- Carries the clamp force of a monitor arm from a jaw under the desk up to the base on top, passing behind the desk's rear edge.
- Datums: pole axis and desk top.
- It lies on a base plate whose upper face is 7 mm above the desk and whose rear edge is 22 mm behind the axis.
- A 35 mm pole stands on it. Three M6 screws pass up through it into the pole, on a 9.5 mm radius at 60°, 180° and 300° from straight ahead.
- The jaw has an upright 40 mm wide and 6 mm thick, which must fit flush behind the base plate's rear edge. Two M6 screws from behind hold it, either 19 and 48 mm or 48 and 77 mm below the desk top.
- Clamp force: 1.5 kN, on a line 1 mm ahead of the pole axis.
- Indoors; 100,000 a year.

This is a plain angle, blanked, punched and bent in a progressive die from 6 mm S355MC coil, then zinc-plated. That cold-forming grade takes an inside radius of one thickness, 6 mm. The bend can therefore start at the base plate's rear edge and put the upright's front face 28 mm behind the pole axis, just where the jaw's 6 mm upright needs it.

The clamp force acts 32 mm from the middle of the upright: 1,500 × 32 = 48 N·m. The upright is 50 mm wide. With the jaw in the lower position, the unused top hole is the weakest section: 48,000 / (43.4 × 6² / 6) = 185 MPa, about half of yield. In 5 mm steel it would be about 265 MPa.

All six holes are 6.6 mm. The nearest is 9 mm clear of the bend, so they can be punched flat without being pulled oval. The upright ends 12 mm below the lowest hole's centre.

The model, in CadQuery:

```python
"""Upper bracket, drawn upside down.

z runs down from the face that the pole stands on, 13 mm above the desk top; y runs to the rear from the pole axis.
"""

from math import cos, radians, sin
import cadquery as cq

PAD_T, PLATE_T, STEEL_T = 2, 5, 6
POLE_SCREWS = [(9.5 * cos(radians(a)), 9.5 * sin(radians(a))) for a in (60, 180, 300)]
POLE_FOOT = PAD_T + PLATE_T + STEEL_T
BRACKET_X, BRACKET_W, BRACKET_END = -28, 50, -89  # its face toward the desk, width, lower end
BRACKET_HOLES = (-19, -48, -77)

inner = -BRACKET_X
outer = inner + STEEL_T
bend = inner - STEEL_T  # where the base ends and the bend begins
top = POLE_FOOT - BRACKET_END

# Sheet with a leg that is bent up at the end of the base
bracket = (
    cq.Workplane("YZ")
    .moveTo(-24, 0)
    .lineTo(bend, 0)
    .tangentArcPoint((outer, 2 * STEEL_T), relative=False)
    .lineTo(outer, top)
    .lineTo(inner, top)
    .lineTo(inner, 2 * STEEL_T)
    .tangentArcPoint((bend, STEEL_T), relative=False)
    .lineTo(-24, STEEL_T)
    .close()
    .extrude(BRACKET_W / 2, both=True)
)
bracket = bracket.edges("|Z and <Y").fillet(6)
bracket = bracket.edges("|Y and >Z").fillet(7)

pole_holes = (
    cq.Workplane("XY")
    .pushPoints([(-y, -x) for x, y in POLE_SCREWS])
    .circle(6.6 / 2)
    .extrude(STEEL_T)
)
leg_holes = (
    cq.Workplane("XZ", origin=(0, inner, 0))
    .pushPoints([(0, POLE_FOOT - z) for z in BRACKET_HOLES])
    .circle(6.6 / 2)
    .extrude(-STEEL_T)
)

result = bracket.cut(pole_holes).cut(leg_holes)
```
